- Joins a drone's landing strut to the flat beam above it. 300 a year.
- Datum: the point where the strut's axis meets the beam's underside. The axis leans 24° from the beam's normal, to the drone's side and not fore or aft.
- Beam: 6.35 mm plate with four countersunk holes for M4 x 14 screws, on a 17 x 17 mm square about the datum, square to the lean.
- Strut: tube 25 outside, 23 inside. Its end is 24.6 mm from the datum along the axis. It has a 3.4 mm hole through both walls, 8 mm from the end, running fore and aft.
- Worst landing, on the skid's heel: 41 N·m of bending, mostly fore and aft, 15 N·m of twist and 143 N along the strut.
- Outdoors, wet and muddy.

The joint has to turn a 24° lean into a flat seat and pass 41 N·m. Everything except that seat is round, so the part is turned from 6061-T6; the slanted face and its threads are then milled.

A plug 22.7 across and 32 long enters the tube and leaves 0.15 mm a side for glue. Cross holes 8 mm below the shoulder take M3 screws, which back up the bond. With a 17 mm bore to save weight, the plug sees about 64 MPa at those holes, against 276 yield.

Above the shoulder a cone widens to 38 mm within 10 mm of height. That gives full diameter where the lowest screw hole ends. The four M4 holes are threaded 9 deep and drilled 12. The screws reach 7.7 mm into them and share the moment at roughly 1 kN for the worst one. A 10 mm bore lightens the head and still leaves about 2 mm of metal beside the drillings.

The part in CadQuery (millimetres):

```python
"""Leg socket. z runs up the strut's axis and x fore and aft; the origin is the strut's end, 24.6 mm below the datum along that axis."""

import math
import cadquery as cq

PITCH = {2.5: 0.45, 3: 0.5, 4: 0.7, 5: 0.8, 12: 1.5, 16: 1}
THIN = 1.52
PLATE = 6.35
GLUE = 0.15


def corners(x, y, at=(0, 0)):
    """Four places, x and y to each side of a centre."""
    return [(at[0] + i * x, at[1] + j * y) for i, j in ((1, 1), (-1, 1), (-1, -1), (1, -1))]


BELLY_Z = 355
SPLAY = 24
FOOT_D = 30
STRUT_D, STRUT_WALL, STRUT_L, STRUT_PIN = 25, 1, 315, 8
STRUT_PLUG_D, STRUT_PLUG_L, STRUT_PLUG_BORE = STRUT_D - 2 * STRUT_WALL - 2 * GLUE, 32, 17
TEE_H = 24
SOCKET_D, SOCKET_CONE, SOCKET_BORE, SOCKET_HOLES = 38, 10, 10, corners(8.5, 8.5)
SOCKET_THREAD, SOCKET_DRILL = 9, 12
DECK_Z = BELLY_Z - THIN
SKID_Z, BEAM_Z = FOOT_D / 2, DECK_Z - PLATE
SOCKET_H = (BEAM_Z - SKID_Z) / math.cos(math.radians(SPLAY)) - TEE_H - STRUT_L


def tapped(body, plane, places, size, thread, drilled):
    """Tapped holes down from places on a plane."""
    return (
        body.copyWorkplane(cq.Workplane(plane))
        .pushPoints(places).hole(size, thread)
        .pushPoints(places).hole(size - PITCH[size], drilled)
    )


SOCKET_FACE = cq.Plane(
    origin=(0, 0, SOCKET_H),
    xDir=(1, 0, 0),
    normal=(0, -math.sin(math.radians(SPLAY)), math.cos(math.radians(SPLAY))),
)
SOCKET_BLANK_H = math.ceil(SOCKET_H + SOCKET_D / 2 * math.tan(math.radians(SPLAY)))

part = (
    cq.Workplane("XZ")
    .polyline([
        (STRUT_PLUG_BORE / 2, -STRUT_PLUG_L), (STRUT_PLUG_D / 2 - 1, -STRUT_PLUG_L),
        (STRUT_PLUG_D / 2, 1 - STRUT_PLUG_L), (STRUT_PLUG_D / 2, 0),
        (STRUT_D / 2, 0), (SOCKET_D / 2, SOCKET_CONE),
        (SOCKET_D / 2, SOCKET_BLANK_H), (SOCKET_BORE / 2, SOCKET_BLANK_H),
        (SOCKET_BORE / 2, 0), (STRUT_PLUG_BORE / 2, 0),
    ])
    .close()
    .revolve(360, (0, 0), (0, 1))
)
part = part.cut(cq.Workplane(SOCKET_FACE).rect(2 * SOCKET_D, 2 * SOCKET_D).extrude(SOCKET_BLANK_H))
part = tapped(part, SOCKET_FACE, SOCKET_HOLES, 4, SOCKET_THREAD, SOCKET_DRILL)
part = part.cut(cq.Workplane("YZ").center(0, -STRUT_PIN).circle(3 / 2).extrude(STRUT_D / 2, both=True))

result = part
```
